Design the piece that holds a wheel's gearmotor in the side wall of a mower's sealed tub, and carries the shaft's outer bearing and seal. Measure outward from the wall's seat. The wall has a 46 mm bore, a recess 50.6 mm across and 1.6 deep for a 45 x 2 O-ring, and four screw bosses at ±20 mm level and ±27 mm upright. The gearbox is 42 mm across, its face at 0, with a pilot of 23.9 x 2 mm and four M3 threads on a 35 mm circle, whose screws have sealing rings under their heads. Its 12 mm shaft runs in a 12 x 24 x 6 bearing and a 12 x 22 x 7 lip seal. The wheel leaves 10 mm of room, and 21 mm within a radius of 17.5 mm. It puts up to 108 N on the shaft 29.5 mm out, and the motor reacts with 6 N m. It gets hosed and muddy; 30,000 a year.

Bearing, seal and gearbox must share one axis, so a single moulding holds all three. Glass-filled nylon keeps the bearing's seat stiff under the wheel's load.

A 54 x 68 mm flange, 3.5 mm thick, takes the four wall screws. They sit 33.6 mm from the axis, so 6 N m puts 6 / (4 x 0.0336) = 45 N on each. Behind the flange a rim of 45.6 mm centres the mount in the wall and carries the O-ring, which the 1.6 mm recess squeezes by a fifth.

The nose is 16.5 mm long, which keeps 4.5 mm from the wheel's hub. The bearing goes in from the motor's side and is shut in between the gearbox's pilot and a shoulder; the pilot, 2 mm long, sets how near the wheel it can sit. The seal sits beyond that shoulder and goes in from outside. The mould's halves meet at the shoulder, so each forms one seat without a slide.

The model, in FreeCAD:

```python
"""Motor mount."""

import math
import FreeCAD as App
import Part
from FreeCAD import Vector

DRAFT = 1
FINE_DRAFT = 0.6  # bosses, ribs and deep pockets
BIG = dict(boss=8, pilot=3.1, clear=4.4)  # 3.9 mm screws for plastics
MOUNT_WEB = 3.5
MOUNT_HOLES = [(a * 20, b * 27) for a in (-1, 1) for b in (-1, 1)]
GEARBOX_PCD = 35
UP = Vector(0, 0, 1)


def polar(r, angle, x=0, y=0):
    return x + r * math.cos(math.radians(angle)), y + r * math.sin(math.radians(angle))


def tan(angle):
    return math.tan(math.radians(angle))


def polygon(points):
    return Part.Face(Part.makePolygon(points + points[:1]))


def plate(w, h, r, height, draft):
    """A rounded plate on z = 0, centred on the origin and narrowing upward by the draft."""
    inset = height * tan(draft)
    x, y = w / 2, h / 2
    along_y = polygon([Vector(-x, r - y, 0), Vector(x, r - y, 0), Vector(x - inset, r - y, height), Vector(inset - x, r - y, height)])
    along_x = polygon([Vector(r - x, -y, 0), Vector(r - x, y, 0), Vector(r - x, y - inset, height), Vector(r - x, inset - y, height)])
    parts = [along_x.extrude(Vector(w - 2 * r, 0, 0))]
    quarter = Part.makeCone(r, r - inset, height, Vector(0, 0, 0), UP, 90)
    for angle, a, b in [(0, 1, 1), (90, -1, 1), (180, -1, -1), (270, 1, -1)]:
        parts.append(quarter.rotated(Vector(0, 0, 0), UP, angle).translated(Vector(a * (x - r), b * (y - r), 0)))
    return along_y.extrude(Vector(0, h - 2 * r, 0)).multiFuse(parts).removeSplitter()


def turned(profile):
    """A profile of (radius, z) revolved about the Z axis."""
    return polygon([Vector(r, 0, z) for r, z in profile]).revolve(Vector(0, 0, 0), UP, 360)


def peg(x, y, d, z0, z1):
    """A round of diameter d from z0 to z1."""
    return Part.makeCylinder(d / 2, z1 - z0, Vector(x, y, z0))


SEATED = 0.045  # grip of a moulded seat on a bearing, on the radius; each bearing is also shut in at both faces
NOSE_BEARING_Z, NOSE_SEAL_Z, NOSE_TOP = 2.2, 9.2, 16.5
GEARBOX_HOLES = [polar(GEARBOX_PCD / 2, a) for a in (0, 90, 180, 270)]

mount = plate(54, 68, 8, MOUNT_WEB, DRAFT)
nose = Part.makeCone(28.4 / 2 + (NOSE_TOP - 1) * tan(FINE_DRAFT), 28.4 / 2, NOSE_TOP - 1, Vector(0, 0, 1))
rim = turned([(21.2, 1), (21.2, -3), (22.5, -3), (22.8, -2.5), (22.8, 1)])
mount = mount.multiFuse([nose, rim]).removeSplitter()

bore = turned([
    (0, -1), (12, -1), (12, NOSE_BEARING_Z - 0.2),
    (12 - SEATED, NOSE_BEARING_Z + 0.3), (12 - SEATED, NOSE_BEARING_Z + 6),
    (10, NOSE_BEARING_Z + 6), (10, NOSE_SEAL_Z),
    (11, NOSE_SEAL_Z), (11, NOSE_TOP - 0.4), (11.4, NOSE_TOP), (0, NOSE_TOP),
])
holes = [peg(x, y, BIG["clear"], -1, 5) for x, y in MOUNT_HOLES] + [peg(x, y, 3.3, -1, 5) for x, y in GEARBOX_HOLES]
for tool in [bore] + holes:
    mount = mount.cut(tool)

result = mount.removeSplitter()
Part.show(result)
```
